Each wheel of a small field robot hangs on a 4 mm steel chassis wall that is far too soft for it. Stiffen the wall there, from inside.

Datum: the axle's axis and the wall's inner face. Outside sits a bearing housing with a 110 mm flange. Its 61.94 mm spigot passes through the wall and ends 16 mm inside it. The spigot must enter the gearbox's 62 mm recess, 4.5 mm deep, by at least 3 mm, because it centres the gearbox. Four M8 screws at 30 mm to each side of the axis, across and up, run from the flange into the gearbox and clamp everything solid. The gearbox's face is 100 mm square, with its corners rounded to 16 mm. The chassis floor lies 68 mm below the axis.

At worst the tyre pushes up with 1.23 kN, 169 mm outboard, and sideways with 0.74 kN, 150 mm below the axis. Four per robot, 200 a year.

The tyre's two forces make 1.23 x 169 + 0.74 x 150 = 319 N m at the wall. Over the 60 mm screw pitch that is 5.3 kN to each pair of screws, which would flex a 4 mm sheet. A 12 mm plate is 27 times as stiff in bending, and it leaves the spigot 4 mm to enter the gearbox.

It is laser-cut from S235, so it welds to the wall, and its screw holes are drilled. At 110 mm square it backs the whole flange and gives the gearbox a full seat, with 13 mm left above the chassis floor for the weld. The corners are rounded to 20 mm.

The bore is 62.5 mm and the screw holes 9 mm. Both are loose on purpose: the spigot has to find the gearbox's recess, and a tight hole in a welded plate would fight it. The clamped face is kept free of paint, so that the screws don't lose their tension as a coat settles.

CAD program (build123d, mm):

```python
"""Axle boss."""

from build123d import *

BAR_T = 12
CLEAR = {3: 3.4, 4: 4.5, 5: 5.5, 6: 6.6, 8: 9, 10: 11}  # ISO 273 medium
BOSS_W = 110
SPIGOT_D = 62
HOUSING_SCREWS = [(u, v) for u in (-30, 30) for v in (-30, 30)]


def holes(points, d):
    """Round holes in the sketch."""
    with Locations(*points):
        Circle(d / 2, mode=Mode.SUBTRACT)


with BuildPart() as boss:
    with BuildSketch():
        RectangleRounded(BOSS_W, BOSS_W, 20)
        holes([(0, 0)], SPIGOT_D + 0.5)
        holes(HOUSING_SCREWS, CLEAR[8])
    extrude(amount=BAR_T)

result = boss.part
```
